- One sheet of a brushless motor's stator; a stack of them makes a band 10 mm high, which is also the motor's outer wall.
- Datum: motor axis.
- Rotor: ten magnet poles, 47 mm outside diameter, 0.5 mm of air around it.
- Twelve coils, one on each tooth, 13 turns of 1.0 mm wire, wound in place through the slots' mouths.
- Motor frame: 90 mm square.
- Four M8 screws, with heads 13 mm across, pass outside the stack on a 104 mm circle.
- Four M4 screws run through at (23, 39.5) and its three quarter-turns.
- Two 4 mm dowels at (−23, 39.5) and (23, −39.5) lead the stack over the magnets.
- Field changes at up to 333 Hz.
- 120,000 a year.

At 120,000 sheets a year a progressive die pays, and the field's 333 Hz calls for thin, insulated sheet. I take 0.5 mm electrical steel, punched and then blued, so that the oxide separates the sheets.

The bore is 48 mm: the rotor plus its gap on both sides. The teeth are 6.5 mm wide and end in shoes that leave mouths of 2.5 mm, enough for the 1 mm wire to pass.

Outside, the sheet keeps the square's flats but is scalloped at the corners with an 8 mm radius. The M8 heads pass there with more than 1 mm to spare. At the scallops, 5.7 mm of steel remain behind the slots. Half a tooth's flux, which is what flows there, would need only 3.25 mm.

The lobes beside the scallops hold the screws and dowels, outside the main path of the flux. Screw holes are 4.5 mm, dowel holes 4.1 mm, so the dowels do the aligning.

The part in build123d (millimetres):

```python
"""Stator lamination."""

from math import cos, pi, sin
from build123d import *

FRAME = 90
SCALLOP, SCALLOP_R, LOBE_R = 28.5, 8, 5.5
LOBE_X, LOBE_Y = SCALLOP - LOBE_R, FRAME / 2 - LOBE_R
TIES = [(LOBE_X, LOBE_Y), (-LOBE_Y, LOBE_X), (-LOBE_X, -LOBE_Y), (LOBE_Y, -LOBE_X)]
TIE_HOLE = 4.5
SHEET = 0.5
GUIDE_D = 4
GUIDE_PLAY = 0.1
GUIDES = [(-LOBE_X, LOBE_Y), (LOBE_X, -LOBE_Y)]
SLOTS, STATOR_BORE, TOOTH_W, SLOT_MOUTH = 12, 48, 6.5, 2.5
TOOTH_FROM, TOOTH_TO, SHOE_AT, SLOT_CORNER = 26.3, 36.6, 25.2, 0.3


def outline(corners, plane=Plane.XY):
    """A closed outline; a corner's third number rounds it."""
    with BuildSketch(plane) as sketch:
        Polygon(*[c[:2] for c in corners], align=None)
        for c in corners:
            if len(c) > 2:
                fillet(sketch.vertices().sort_by_distance((c[0], c[1], 0))[0], c[2])
    return sketch.sketch


def quartered(quarter):
    turned = []
    for _ in range(4):
        turned += quarter
        quarter = [(-c[1], c[0], *c[2:]) for c in quarter]
    return turned


LOBED = quartered([(FRAME / 2, SCALLOP, LOBE_R), (SCALLOP, SCALLOP, SCALLOP_R), (SCALLOP, FRAME / 2, LOBE_R)])


def slot_corners(inset, start):
    """One side of a stator slot that lies on +X, from the tooth's shoe to the middle of the slot's floor."""
    half = pi / SLOTS
    side = [(t * cos(half) + (TOOTH_W / 2 + inset) * sin(half), t * sin(half) - (TOOTH_W / 2 + inset) * cos(half)) for t in (start, TOOTH_TO - inset)]
    return [*side, ((TOOTH_TO - inset) / cos(half), 0)]


def both_sides(side):
    return [*side, *[(c[0], -c[1], *c[2:]) for c in reversed(side[:-1])]]


SLOT = both_sides([(STATOR_BORE / 2 - 1, SLOT_MOUTH / 2), (SHOE_AT, SLOT_MOUTH / 2), *[(*c, SLOT_CORNER) for c in slot_corners(0, TOOTH_FROM)]])
rim_d = 2 * FRAME

with BuildPart() as sheet:
    with BuildSketch():
        add(outline(LOBED))
        Circle(rim_d / 2, mode=Mode.INTERSECT)
        Circle(STATOR_BORE / 2, mode=Mode.SUBTRACT)
        with PolarLocations(0, SLOTS, 180 / SLOTS):
            add(outline(SLOT), mode=Mode.SUBTRACT)
        with Locations(*TIES):
            Circle(TIE_HOLE / 2, mode=Mode.SUBTRACT)
        with Locations(*GUIDES):
            Circle((GUIDE_D + GUIDE_PLAY) / 2, mode=Mode.SUBTRACT)
    extrude(amount=SHEET)

result = sheet.part
```
